- Carries one row of eight magnets on a motor shaft and closes their magnetic circuit.
- Shaft seat: 22.04 across. Two rows of 23 mm each stand end to end on it, turned 7.5° to each other.
- Magnets: 12.6 wide, 22.9 long, 3 thick in the middle and about 1.4 at the edges, with a hollow inner face of radius 17.02. They are glued on, north and south in turn, every 45°.
- Over the magnets the rotor measures 40. A taut glass-fibre band, 0.15 thick, is wound over each row and bonded.
- Torque: 3.55 N m per row at peak. Speed: up to 4,500 rpm.
- Field under a magnet: about 0.9 T.
- Dry, about 100 °C.
- 100,000 a year.

The outline is the same from end to end and the field in it is nearly steady, so it needs no laminations. Pressing from iron powder and sintering gives the whole shape at once, ribs included; only the bore is sized afterwards, to 22.00. That leaves 0.04 of press on the shaft.

Outside, the core is 34 across, which leaves a 6 mm wall. Half a pole, 6.7 mm of arc at 0.9 T, passes through it at about 1.0 T, which sintered iron carries.

Eight ribs, 1.5 wide and 0.6 high, space the magnets while the adhesive cures. They stay below the magnets' 1.4 mm edges. At peak torque each magnet pushes sideways with 3.55 / 0.017 / 8 = 26 N, and a rib stands behind it should the bond fail. The rib holds only sideways: at 4,500 rpm a magnet of 5.3 g also pulls outward with 0.0053 x 0.018 x 471² = 21 N, and the band takes that.

Both ends of the bore have a 0.5 chamfer, so either can lead onto the shaft.

The part in CadQuery (millimetres):

```python
"""Rotor core."""

import cadquery as cq

LEAD_IN = 0.5
SHEETS = 92
SHEET_T = 0.5
STACK_L = SHEETS * SHEET_T
POLES = 8
ROW_L = STACK_L / 2
CORE_BORE, CORE_D, RIB_W, RIB_H = 22, 34, 1.5, 0.6


def core_outline():
    rib = cq.Sketch().rect(2 * RIB_H, RIB_W).vertices().fillet(0.3).reset()
    return (
        cq.Sketch()
        .circle(CORE_D / 2)
        .parray(CORE_D / 2, 180 / POLES, 360, POLES)
        .each(lambda loc: rib.moved(loc))
        .reset()
        .clean()
    )


core = (
    cq.Workplane("XY")
    .placeSketch(core_outline())
    .extrude(ROW_L)
    .faces(">Z")
    .workplane(origin=(0, 0, ROW_L))
    .hole(CORE_BORE)
    .edges("%CIRCLE")
    .filter(lambda e: abs(e.radius() - CORE_BORE / 2) < 0.01)
    .chamfer(LEAD_IN)
)

result = core
```
